A motor controller rides on top of a drone's arm tube. Design the piece that ties it down; two identical ones, one on each side, hold one controller.

Measured from the tube's axis:
- Tube: 38.1 mm outside, thin-walled, and not to be drilled for this.
- Controller: a metal box that rests on the tube's top, with flat sides 22 mm from the middle.
- Each side has two M3 threads, 28 mm up and 42 mm apart along the tube.
- The box's top carries cooling fins and must stay clear.

Needs:
- The pair must pull the box down on the tube and stop it from sliding or turning.
- It can be undone with hand tools for a repair.
- Rotor vibration, spray and washing.
- 1,800 a year.

The tube can't be drilled, so the hold must come from friction round it. Each strap runs down one side of the box, wraps the tube's lower flank, and ends in a lug under the middle. Two M3 bolts through the facing lugs draw the pair together, which pulls the box down.

The strip is 62 mm wide, so both screw pairs, 42 mm apart, have 10 mm of metal beyond them, and the long grip resists turning. It bends in by 9.5 degrees at a knee 16 mm above the axis, follows the tube through about 65 degrees, and turns down into the lug. The lugs stand 3 mm apart, which leaves travel for tightening. All four holes are 3.4 mm.

It is 1.21 mm thick, in 5052-H32, because the lug's inside bend radius equals the sheet's thickness and a harder alloy could crack there.

The blank is laser-cut with its holes, bent at knee and lug, and rolled to the tube. Turned end for end, the same part fits the other side.

CAD program (CadQuery, mm):

```python
"""Controller strap. One of a pair. Two screws draw their lugs together, which pulls the housing down on the tube."""

import math
import cadquery as cq

CLEARANCE = {3: 3.4, 4: 4.5, 5: 5.5, 6: 6.6}
TUBE_D = 38.1
ESC_HALF = 22
ESC_SCREW_XS = (47, 89)
ESC_SCREW_Z = 28
ESC_STRAP, ESC_STRAP_T, ESC_STRAP_TOP = (37, 99), 1.21, 33
ESC_STRAP_KNEE, ESC_STRAP_GAP, ESC_STRAP_FOOT, ESC_PINCH_Z, ESC_STRAP_LUG = 16, 3, -31, -26.5, 75


def polar(r, degrees):
    return r * math.cos(math.radians(degrees)), r * math.sin(math.radians(degrees))


def strap_bends():
    """The angles through which a strap bends in at its knee, wraps the tube, and bends out to its lug; the length of the straight from the knee to the tube; and that after the wrap."""
    r, knee = TUBE_D / 2, cq.Vector(ESC_HALF, ESC_STRAP_KNEE)
    lean, lug = math.degrees(math.acos(r / knee.Length) - math.atan2(knee.y, knee.x)), ESC_STRAP_LUG
    land = (r * math.cos(math.radians(lug)) - ESC_STRAP_GAP / 2) / math.sin(math.radians(lug))
    return (lean, lug - lean, lug), math.sqrt(knee.Length ** 2 - r ** 2), land


(lean, _, lug), _, land = strap_bends()
r, t, gap = TUBE_D / 2, ESC_STRAP_T, ESC_STRAP_GAP / 2
corner = cq.Vector(*polar(r, -lug)) + cq.Vector(*polar(land, -90 - lug))


def strap_side(off, knee_r, lug_r):
    """The ends of the lines and arcs, in turn, down one side of the strap."""
    knee_tan, lug_tan = math.tan(math.radians(lean / 2)), math.tan(math.radians(lug / 2))
    knee = cq.Vector(ESC_HALF + off, ESC_STRAP_KNEE - off * knee_tan)
    heel = cq.Vector(gap + off, corner.y - off * lug_tan)
    points = [
        cq.Vector(ESC_HALF + off, ESC_STRAP_TOP),
        knee + cq.Vector(0, knee_r * knee_tan),
        knee + cq.Vector(*polar(knee_r * knee_tan, -90 - lean)),
        cq.Vector(*polar(r + off, -lean)),
        cq.Vector(*polar(r + off, -lug)),
        heel + cq.Vector(*polar(lug_r * lug_tan, 90 - lug)),
        heel - cq.Vector(0, lug_r * lug_tan),
        cq.Vector(gap + off, ESC_STRAP_FOOT),
    ]
    return [(p.x, p.y) for p in points]


inner = strap_side(0, 2 * t, 2 * t)
outer = strap_side(t, 3 * t, t)

profile = cq.Workplane("YZ", origin=(ESC_STRAP[0], 0, 0)).moveTo(*inner[0])
for line_end, arc_end in zip(inner[1::2], inner[2::2]):
    profile = profile.lineTo(*line_end).tangentArcPoint(arc_end, relative=False)
profile = profile.lineTo(*inner[-1]).lineTo(*outer[-1])
outer.reverse()
for line_end, arc_end in zip(outer[1::2], outer[2::2]):
    profile = profile.lineTo(*line_end).tangentArcPoint(arc_end, relative=False)
strap = profile.lineTo(*outer[-1]).close().extrude(ESC_STRAP[1] - ESC_STRAP[0])

holes = (
    cq.Workplane("XZ")
    .pushPoints([(x, z) for x in ESC_SCREW_XS for z in (ESC_PINCH_Z, ESC_SCREW_Z)])
    .circle(CLEARANCE[3] / 2)
    .extrude(-(ESC_HALF + 2 * t))
)

result = strap.cut(holes)
```
